Two 50 W servos lie across a robot's forearm, one facing each side, and drive the wrist by belts that run along the forearm. Design one carrier that serves both and lets the belt be tightened.

Origin at the motor's axis, x along the forearm:

- Motor: 0.54 kg, flange 40 mm square and 5 thick, pilot 30 mm across and 2.5 high; four M3 × 8 screws from the motor's side on a 46 mm circle at 45°.
- Seat: a recess 52 mm in x and 79 in y, with 4.5 mm corners. Its middle is open for 28 mm to each side in y.
- M4 threads in the seat at x = ±13, y = ±33.5, used with 9 mm washers.
- Belt pull: about 60 N along x; travel 3 mm along x.
- Closed, dry space. 600 a year.

Since both motors and both seats are alike, a symmetrical flat plate can be used on either side. It is laser-cut from S235, tapped and zinc plated.

The motor's screws set the thickness. After the 5 mm flange, an M3 × 8 has 3 mm left, so the plate is 3 mm thick and the thread is used over one full diameter. The pilot is 2.5 mm high and stays within the plate.

In y the plate measures 78 mm and spans the opening, with 0.5 mm of play at each end. The M4 screws have only 0.25 mm to each side in their slots, so they guide the plate along x before it meets the recess, and the flat seat keeps the motor's shaft square to the belt. In x it is 46 mm, which leaves 3 mm at each end for sliding.

The slots are 4.5 × 7.5 mm and point along x, the way the belt pulls. They lie on the two strips of seat beyond the opening, and their washers stay 1 mm inside the plate's edge. The centre hole is 30.3 mm.

CAD program (CadQuery, mm):

```python
"""Wrist motor plate."""

import cadquery as cq

CLEAR = {3: 3.4, 4: 4.5, 5: 5.5, 6: 6.6, 8: 9, 10: 11}
PILOT_D = 30
BOLT_COUNT, BOLT_M, BOLT_CIRCLE, BOLT_START = 4, 3, 46, 45
WRIST_PLATE = (46, 78, 3)
WRIST_SLOTS = [(x, y) for x in (-13, 13) for y in (-33.5, 33.5)]
SLOT_TRAVEL = 3

width, length, sheet = WRIST_PLATE

plate = (
    cq.Workplane("XY")
    .box(width, length, sheet, centered=(True, True, False))
    .edges("|Z")
    .fillet(5)
)

# Carries a motor; its slots tension the belt.
result = (
    plate.faces(">Z")
    .workplane(origin=(0, 0, sheet))
    .hole(PILOT_D + 0.3)
    .pushPoints(WRIST_SLOTS)
    .slot2D(SLOT_TRAVEL + CLEAR[4], CLEAR[4])
    .cutThruAll()
    .faces(">Z")
    .workplane(origin=(0, 0, sheet))
    .polarArray(BOLT_CIRCLE / 2, BOLT_START, 360, BOLT_COUNT)
    .hole(BOLT_M)
)
```
